Half of a toy robot's left foot, with the leg and hip that carry the torso. Datum: x rearward, y up from the floor, z from the foot's split toward the robot's middle.

- Torso flank at z = 14.5, underside at y = 55.0. Its hip seats are centred on (0, 68): 18.2 × 10.7 mm in a 2 mm wall, 17.8 × 10.3 mm in a rib from z = 31.3 to 32.8. The torso's back closes them last.
- Outer half: 1.2 mm tongue; bosses at (-39.5, 16.5), (-29.5, 60), (26.5, 46.5), ending 6 mm beyond the split.
- Motor axis (-5.3, 41.6), tail at z = 22.3, shaft end at z = 23.6; a fall must not unseat it. Its lead goes to the torso.
- Wheel 30 × 8 at (17, 15), roller 14 × 8 on a 2 mm pin at (-32.5, 7), both on the split.
- Cover boss at x = -20.5, y = 67.8.
- 100 N up from the floor at z = 0.
- 100,000 a year.

The hip decides this part. A hollow peg, 18 × 10.5 mm at its root with 1.8 mm walls, runs through both torso seats to z = 35. The floor load acts 15.5 mm from the middle of the torso's wall: 1,550 N mm over a section modulus of 256 mm³ is 6 MPa, low for ABS. The open bore passes the motor lead unseen.

A lug behind the peg's tip, 2 mm thick, sits just past the rib. Once the torso's back is on, the rib holds it, so the hip needs no screw. The lug is the one undercut and costs a side core; the rest of the moulding opens on the split.

Screw heads sink into wells that reach 6 mm past the split to the outer half's bosses. A rebate takes the tongue. A rib stands 0.2 mm behind the motor's tail and backs it in a fall, with a notch for the shaft. The leg is an inverted V that reaches z = 38, under the torso.

The model, in CadQuery:

```python
"""Left foot inner. It is built as the right one, with Z from the split toward the robot's middle, and mirrored at the end, so that Z in the result points away from the middle."""

import math
import cadquery as cq

WALL = 2.0
RIB = 1.3
LIP_H = 1.2
GROOVE_IN = 0.95
GAP = 0.2
DRAFT = 0.7
SHUT_DRAFT = 3
BIG_CLEAR = 2.9
BIG_BOSS = 5.2
BIG_WELL = 5.4
WELL_WALL, WELL_FLOOR = 1.2, 1.8
WAIST_W = 38
HIP_X = 17.5
HIP_Z = 68
HIP_W = 18
HIP_H = 10.5
HIP_LUG = (2, 6.5, 2)
FOOT_X, FOOT_W, FOOT_R, SOLE = 52.5, 25, 9, 2
FOOT_PROFILE = [(-47, SOLE, 16), (37, SOLE, 14), (37, 41, 12), (22.7, 75.5, 10), (-32.7, 75.5, 10), (-47, 41, 12)]
TOE, TOE_W = [(-48.2, 35.2), (-50.7, 21.3, 1), (-40.8, SOLE, 1), (-28, SOLE), (-28, 35.2)], 18
HEEL, HEEL_W = [(22, SOLE), (45, SOLE, 1), (45, 10, 3), (35, 20), (22, 20)], 10  # a long heel, level with the sole, catches the robot when it rocks back
TOE_RIBS, TOE_RIB = [(13.8, 14.5), (8.2, 16)], (2.6, 1.2)
LEG = [(-29.5, 10, 5), (-18, 10, 3), (2, 40, 1.5), (20, 12, 3), (31, 12, 4), (33, 27, 12), (16.5, 53.3, 4), (-13.5, 53.3, 4), (-33, 26, 14)]
LEG_W = 38
BELLY_ROOM = [(-23.9, 54.6, 21.5), (60, 54.6), (60, 90), (-23.9, 90)]  # open to the rear, where the back of the torso slides on
HIP_FACE = FOOT_X - WAIST_W - GAP
FOOT_SCREWS, FOOT_JOINT = [(-39.5, 16.5), (-29.5, 60), (26.5, 46.5)], 6
COVER_SCREW, SHELF_Y = -20.5, 66
WHEEL_D = 30
WHEEL_W = 8
AXLE_Y = 17
DRIVE_LEAN = 40
ROLLER_D, ROLLER_W, ROLLER_Y, ROLLER_PIN = 14, 8, -32.5, 16
MODULE = 0.5
PINION_TEETH = 10
WHEEL_TEETH = 37
OUTPUT_TEETH = 35
SHAFT_D = 2
SHAFT_FREE = 2.12
STAGE = MODULE * (PINION_TEETH + WHEEL_TEETH) / 2
SECOND_X = MODULE * (PINION_TEETH + OUTPUT_TEETH) / 2
MOTOR_X = SECOND_X + 2 * STAGE
CASE_Z = 5
MOTOR_L = 25
MOTOR_TAIL = 2.3
SHAFT_L = 38
SHAFT_OUT = 9.4


def tan(angle):
    return math.tan(math.radians(angle))


def rect(w, h, r=0, x=0, y=0):
    return [(x + i * w / 2, y + j * h / 2, r) for i, j in ((-1, -1), (1, -1), (1, 1), (-1, 1))]


def span(x0, x1, y0, y1):
    return rect(abs(x1 - x0), abs(y1 - y0), 0, (x0 + x1) / 2, (y0 + y1) / 2)


def outline(corners, inset=0):
    """The closed wire through the rounded corners, moved inward by inset."""
    points, turns = [cq.Vector(c[0], c[1], 0) for c in corners], []
    for k, corner in enumerate(corners):
        u, v = (points[k] - points[k - 1]).normalized(), (points[(k + 1) % len(points)] - points[k]).normalized()
        at = points[k] + cq.Vector(-u.y - v.y, u.x + v.x, 0) * (inset / (1 + u.dot(v)))
        r = max(corner[2] - math.copysign(1, u.cross(v).z) * inset, 0.1) if len(corner) > 2 and corner[2] else 0
        half = math.acos(u.dot(v)) / 2
        turns.append((at - u * (r * math.tan(half)), at + (v - u).normalized() * (r * (1 / math.cos(half) - 1)), at + v * (r * math.tan(half)), r))
    last = turns[-1][2]
    path = cq.Workplane("XY").moveTo(last.x, last.y)
    for start, middle, end, r in turns:
        if (start - last).Length > 1e-6:
            path = path.lineTo(start.x, start.y)
        if r:
            path = path.threePointArc((middle.x, middle.y), (end.x, end.y))
        last = end
    return path.close()


def slab(corners, z0, z1, draft=0, inset=0):
    """An extrusion that has its outline at z0 and narrows toward z1."""
    solid = outline(corners, inset).extrude(abs(z1 - z0), taper=draft)
    if z1 < z0:
        solid = solid.mirror("XY")
    return solid.translate((0, 0, z0))


def rib(corners, tip, root, draft=DRAFT, inset=0):
    """An extrusion that has its outline at the tip and grows toward its root."""
    return slab(corners, root, tip, draft, inset - abs(root - tip) * tan(draft))


def rod(start, way, d, length):
    return cq.Workplane(obj=cq.Solid.makeCylinder(d / 2, length, cq.Vector(*start), cq.Vector(*way)))


def post(x, y, d, tip, root, draft=DRAFT):
    """A boss, or the pin that cores a hole: d across at the tip."""
    h, way = abs(root - tip), (0, 0, math.copysign(1, root - tip))
    if not draft:
        return rod((x, y, tip), way, d, h)
    return cq.Workplane(obj=cq.Solid.makeCone(d / 2, d / 2 + h * tan(draft), h, cq.Vector(x, y, tip), cq.Vector(*way)))


def hole(x, y, d, z0, z1):
    return post(x, y, d, z0, z1, 0)


def join(body, parts):
    for part in parts:
        body = body.union(part)
    return body


def carve(body, tools):
    for tool in tools:
        body = body.cut(tool)
    return body


def groove(body):
    """The rebate that takes the tongue in the other half."""
    seam = body(GROOVE_IN).faces("<Z").val()
    return cq.Workplane(obj=cq.Solid.extrudeLinear(seam, cq.Vector(0, 0, LIP_H + GAP + 1))).translate((0, 0, -1))


def wells(places, joint, top, d=BIG_WELL, more=0, floor=WELL_FLOOR):
    """The rooms of sunk screw heads in a half whose bosses reach past the seam by joint; more grows them into their walls."""
    return [post(x, y, d + 2 * more, floor * (1 - more / WELL_WALL) - joint, top) for x, y in places]


def foot_body(inset, past=0):
    body = slab(FOOT_PROFILE, -past, FOOT_W - inset, 1, inset - past * tan(1)).edges(">Z").fillet(FOOT_R - inset)
    return join(body, [slab(corners, -past, width - inset, 1, inset - past * tan(1)) for corners, width in ((TOE, TOE_W), (HEEL, HEEL_W))])


def foot_inner_body(inset, past=0):
    leg = slab(LEG, FOOT_W - 8, LEG_W - inset, 2, inset - 0.4).edges(">Z").fillet(2.2 - inset * 0.8)
    belly = rib(BELLY_ROOM, HIP_FACE - inset, 45, 1, -inset)
    hip = slab(rect(HIP_W, HIP_H, 0, 0, HIP_Z), HIP_FACE - inset - 0.5, FOOT_X - HIP_X + inset, DRAFT, inset * 0.9)
    return foot_body(inset, past).union(leg).cut(belly).union(hip)


def foot_notches():
    """Half of the openings for wheel, roller, the boss of the cover and the driver of its screw."""
    top = WHEEL_W / 2 + 1.5
    tyre = post(AXLE_Y, WHEEL_D / 2, WHEEL_D + 3, top, -3, SHUT_DRAFT).intersect(slab(rect(60, 20, 0, AXLE_Y), -3, 9))
    wheel = rib(rect(WHEEL_D - 5, 20, 0, AXLE_Y, -2), top, -3, SHUT_DRAFT).union(tyre)
    roller = rib(span(ROLLER_Y - ROLLER_D / 2 - 0.7, COVER_SCREW + 3.3, -30, SOLE + 3.5), ROLLER_W / 2 + 0.9, -3, SHUT_DRAFT)
    return [wheel, roller, rod((COVER_SCREW, SHELF_Y + WALL + 2, 0), (0, 1, 0), BIG_BOSS + 1, 40)]


def toe_ribs():
    (x0, y0, _), (x1, y1, _) = TOE[1:3]
    lean = math.degrees(math.atan2(x1 - x0, y0 - y1))
    return [
        slab(rect(2 * TOE_RIB[1], TOE_RIB[0], 0.5), 0, w, 1).rotate((0, 0, 0), (0, 0, 1), lean).translate((x0 + (y0 - y) * tan(lean), y, 0))
        for y, w in TOE_RIBS
    ]


def foot_insides():
    """What both halves share inside: the bearing of the roller and the shelf for the cover's screw, hung on two webs."""
    y = ROLLER_D / 2
    bearing = rib([(ROLLER_Y - 2, SOLE), (ROLLER_Y + 2, SOLE), (ROLLER_Y + 2, y + 2.2, 1.9), (ROLLER_Y - 2, y + 2.2, 1.9)], ROLLER_W / 2 + 0.3, FOOT_W)
    webs = [rib(span(x - RIB / 2, x + RIB / 2, SHELF_Y + 0.5, FOOT_PROFILE[3][1]), 0, FOOT_W) for x in (COVER_SCREW - 4.3, COVER_SCREW + 4.3)]
    return [bearing, *webs, rib(span(COVER_SCREW - 5.2, COVER_SCREW + 5.2, SHELF_Y, SHELF_Y + WELL_FLOOR), 0, FOOT_W)]


def foot_holes():
    return [hole(ROLLER_Y, ROLLER_D / 2, SHAFT_FREE, 0, ROLLER_PIN / 2 + 0.3), rod((COVER_SCREW, SHELF_Y - 1, 0), (0, 1, 0), BIG_CLEAR, 4)]


def hip_lug():
    """On the rear of the peg's tip; it catches behind the rib of the torso's back."""
    return slab(span(HIP_W / 2 - 1, HIP_W / 2 + HIP_LUG[2], HIP_Z - HIP_LUG[1] / 2, HIP_Z + HIP_LUG[1] / 2), FOOT_X - HIP_X - HIP_LUG[0], FOOT_X - HIP_X)


def make_right_foot_inner():
    x = AXLE_Y + MOTOR_X * math.cos(math.radians(90 + DRIVE_LEAN))
    y = WHEEL_D / 2 + MOTOR_X * math.sin(math.radians(90 + DRIVE_LEAN))
    tail = MOTOR_L + MOTOR_TAIL + GAP - CASE_Z
    backstop = rib(rect(RIB, 9, 0, x, y), tail, LEG_W).cut(slab(rect(4, 2 * SHAFT_D, 0, x, y), tail - 1, SHAFT_L - SHAFT_OUT - CASE_Z + 1.2))  # backs the motor in a fall, and is notched for the shaft
    room = carve(foot_inner_body(WALL, 3), [*foot_insides(), backstop, *wells(FOOT_SCREWS, FOOT_JOINT, LEG_W, more=WELL_WALL)])
    half = join(foot_inner_body(0), [*toe_ribs(), hip_lug()]).cut(room)
    half = join(half, wells(FOOT_SCREWS, FOOT_JOINT, 0, more=WELL_WALL))
    half = half.cut(groove(foot_body).cut(foot_body(WALL + 0.1, 3)))
    half = carve(half, [*foot_notches(), *foot_holes(), *wells(FOOT_SCREWS, FOOT_JOINT, LEG_W)])
    return carve(half, [hole(x, y, BIG_CLEAR, -20, 0) for x, y in FOOT_SCREWS])


result = make_right_foot_inner().mirror("XY")
```
